The truck's tiller swivels ±90° on an upright spindle, which you are to design. A 7 mm cable harness has to run down through its middle.

Heights are from the top of the upper bearing:
- two ball bearings, 25 x 47 x 12 mm, from 0 to -12 mm and from -51 to -63 mm
- the tiller's steel yoke plate, 8 mm thick with a 25 mm hole, underside at +5 mm; it must be fixed for good to the spindle
- a friction ring of 31.4 mm bore, in the space between bearing and yoke
- an angle sensor's rotor from -68 to -86 mm, with a 25 mm bore and a flat 11 mm from the axis

A spring under the yoke pushes it upward with 235 N. A driver may pull with 400 N, 460 mm above the upper bearing. 60 a year.

The pull bends the spindle most at the upper bearing: 400 N × 0.46 m = 184 N m. With 25 mm outside and a 14 mm bore the section modulus is 1,383 mm³, so the stress is 133 MPa. S355 carries that and welds well to the yoke. The bore leaves room for the 7 mm harness.

It is turned from bar, with both bearing seats cut in one chucking so that they share an axis. A collar, 31 mm in diameter and 5 mm high, sets the yoke's height and passes inside the friction ring. Above it, a 24.8 mm spigot goes through the yoke and stands 5 mm proud for the weld.

A circlip groove under the lower bearing holds the spindle down against the spring. At the lower end, a milled flat 25 mm long drives the sensor's rotor, so the sensor needs no coupling.

The model, in CadQuery:

```python
"""Tiller spindle. Hollow for the harness; its origin lies on the upper bearing."""

import cadquery as cq

HEAD_Z = 887
CIRCLIPS = {25: (23.9, 1.2), 30: (28.6, 1.5)}  # DIN 471: groove, thickness
HOUSING_Z, HOUSING_L = HEAD_Z - 8, 63
SPINDLE_END, SPINDLE_FLAT, SPINDLE_FLAT_L = -HOUSING_L - 28, 11, 25  # the flat drives the angle sensor
YOKE_Z = 947
YOKE_T = 8

collar, (groove, width), end = YOKE_Z - HOUSING_Z - HOUSING_L, CIRCLIPS[25], SPINDLE_END

spindle = (
    cq.Workplane("XZ")
    .polyline([
        (7, end),
        (11.5, end),
        (12.5, end + 1.5),
        (12.5, -HOUSING_L - width - 0.1),
        (groove / 2, -HOUSING_L - width - 0.1),
        (groove / 2, -HOUSING_L),
        (12.5, -HOUSING_L),
        (12.5, 0),
        (15.5, 0),
        (15.5, collar),
        (12.4, collar),
        (12.4, collar + YOKE_T + 4),
        (11.4, collar + YOKE_T + 5),
        (7, collar + YOKE_T + 5),
    ])
    .close()
    .revolve(360, (0, 0), (0, 1))
)

flat = cq.Workplane("XY", origin=(SPINDLE_FLAT, 0, end)).box(
    15 - SPINDLE_FLAT, 20, SPINDLE_FLAT_L, centered=(False, True, False)
)
spindle = spindle.cut(flat)

result = spindle
```
